Five a year: the control panel on the rear of an exoskeleton's backpack. The carer behind reads the battery there and presses two buttons, one of which stops the machine. A wearer who leans back on a flat chair back, with up to 1000 N, must not press them.

Zero is the middle of the pack's flat rear face, x sideways, y up. The face is about 153 mm wide at the top (y = 139) and 195 near the bottom (y = −114). It has screw holes for M3 at (±42, 119) and (±50, −90), used from inside, and an opening 104 wide from y = −38 to 108. The buttons have 19 mm threads, a 23 mm collar and a head 4 mm above their seat; they belong at (±35, −2). The meter snaps into a 66 x 22 mm hole in a 4.5 mm wall, at (0, 84); its frame, 70 x 26 mm, lies on that wall and is 1.5 mm thick. Stand out by 14 mm at most.

The stop decides the section. The panel is 12 mm thick and has a recess of 133 x 55 mm, 6 mm deep, round both buttons. Their 4 mm heads end 2 mm below the rim, so a flat chair back can't reach them. Fingers still have room. On the panel's face the meter's frame would stand 1.5 mm proud, and the chair back would meet it first and could put the 1000 N on it. So the meter has a seat of 72 x 28 mm, 2 mm deep, in which its frame ends 0.5 mm below the face. The wall behind the seat is moved inward as far, so that it stays 4.5 mm thick.

At five a year, and with pockets on both sides, I print it in PA12 powder. From behind it is hollowed to a 4.5 mm skin, which is what the meter's catches need. Under the recess the floor is 2.5 mm, for the buttons' nuts. Whether the skin bears the 1000 N is still to be tested.

The outline tapers with the pack, 258 mm high and at most 182 wide. Sloping facets take 8 mm off the edges above and below the recess. Four holes outside the hollow take melted-in M3 inserts. The button holes have 0.5 mm of play.

The part in FreeCAD (millimetres):

```python
"""Pack panel. Z points backward, away from the wearer; the pack's rear face lies at Z = PACK_DEPTH."""

import FreeCAD as App
import Part
from FreeCAD import Vector

PRINTED_FIT = 0.5  # a printed hole over what goes into it


def pairs(*points):
    """Each point and its mirror image across X = 0."""
    return [(side * x, y) for x, y in points for side in (1, -1)]


PACK_DEPTH = 83
PANEL_CORNERS = [(72, 131), (91, -111), (75, -127)]
PANEL_T, PANEL_SKIN, FACET_DEPTH = 12, 4.5, 8
PANEL_TOP = PACK_DEPTH + PANEL_T
UPPER_FACET, LOWER_FACET, BOTTOM_FACET = (55, 42), (64, -49), -104
PANEL_SCREWS = pairs((42, 119), (50, -90))
PANEL_ROOM_Y, PANEL_ROOM = 15, (104, 186)
DISPLAY_Y = 84
DISPLAY_HOLE = (66, 22)
DISPLAY_SEAT, SEAT_DEPTH, SEAT_RIM = (72, 28), 2, 4  # the seat sinks the meter's frame below the face; the wall behind it is thickened a rim's width further
BUTTONS, BUTTON_D, RECESS, RECESS_DEPTH = pairs((35, -2)), 19, (133, 55), 6  # the recess guards the buttons against a chair's back
RECESS_FLOOR = 2.5


def bore(points, d, z0, z1):
    """Round holes along Z from z0 to z1."""
    return [Part.makeCylinder(d / 2, z1 - z0, Vector(x, y, z0)) for x, y in points]


def block(x, y, z):
    """A box between two values on each axis."""
    return Part.makeBox(x[1] - x[0], y[1] - y[0], z[1] - z[0], Vector(x[0], y[0], z[0]))


def centred(size, y, z):
    """A box of the given width and height, centred on X = 0 and y, between two values of Z."""
    w, h = size
    return block((-w / 2, w / 2), (y - h / 2, y + h / 2), z)


def rounded(prism, r):
    """A prism with its upright edges rounded."""
    return prism.makeFillet(r, [e for e in prism.Edges if e.BoundBox.ZLength > 1])


def outline(points):
    """A closed polygon."""
    return Part.makePolygon([*points, points[0]])


def both_sides(right):
    """The corners of a symmetric outline, from those of its right half."""
    return [*right, *[(-x, y) for x, y in reversed(right)]]


def flank(y):
    (x0, y0), (x1, y1) = PANEL_CORNERS[:2]
    return x0 + (x1 - x0) * (y - y0) / (y1 - y0)


def facet(inner, outer, y):
    return outline([
        Vector(inner, y, PANEL_TOP),
        Vector(2 * outer - inner, y, PANEL_TOP - 2 * FACET_DEPTH),
        Vector(2 * outer - inner, y, PANEL_TOP),
    ])


top, bottom = PANEL_CORNERS[0][1], PANEL_CORNERS[2][1]
profile = Part.Face(outline([Vector(x, y, PACK_DEPTH) for x, y in both_sides(PANEL_CORNERS)]))
panel = rounded(profile.extrude(Vector(0, 0, PANEL_T)), 3)

for side in (1, -1):
    for (inner, start), end in ((UPPER_FACET, top), (LOWER_FACET, bottom)):
        panel = panel.cut(Part.makeLoft([facet(side * inner, side * flank(y), y) for y in (start, end)], True))

wedge = Part.Face(outline([
    Vector(-100, BOTTOM_FACET, PANEL_TOP),
    Vector(-100, bottom, PANEL_TOP - FACET_DEPTH),
    Vector(-100, bottom, PANEL_TOP),
]))
panel = panel.cut(wedge.extrude(Vector(200, 0, 0)))

panel = panel.cut(rounded(centred(PANEL_ROOM, PANEL_ROOM_Y, (PACK_DEPTH, PANEL_TOP - PANEL_SKIN)), 6))

floor = PANEL_TOP - RECESS_DEPTH
buttons_y = BUTTONS[0][1]
panel = panel.fuse(centred((RECESS[0], RECESS[1] + 2 * 3), buttons_y, (floor - RECESS_FLOOR, PANEL_TOP - PANEL_SKIN))).removeSplitter()
panel = panel.cut(rounded(centred(RECESS, buttons_y, (floor, PANEL_TOP)), 6))

seat = PANEL_TOP - SEAT_DEPTH
panel = panel.fuse(centred([size + 2 * SEAT_RIM for size in DISPLAY_SEAT], DISPLAY_Y, (seat - PANEL_SKIN, PANEL_TOP - PANEL_SKIN))).removeSplitter()
panel = panel.cut(centred(DISPLAY_SEAT, DISPLAY_Y, (seat, PANEL_TOP)))
panel = panel.cut(centred([size + 0.4 for size in DISPLAY_HOLE], DISPLAY_Y, (PANEL_TOP - PANEL_T, PANEL_TOP + PANEL_T)))

panel = panel.cut(bore(BUTTONS, BUTTON_D + PRINTED_FIT, PACK_DEPTH, PANEL_TOP))
panel = panel.cut(bore(PANEL_SCREWS, 4, PACK_DEPTH, PACK_DEPTH + 6.5))  # for heat-set inserts

result = panel
Part.show(result)
```
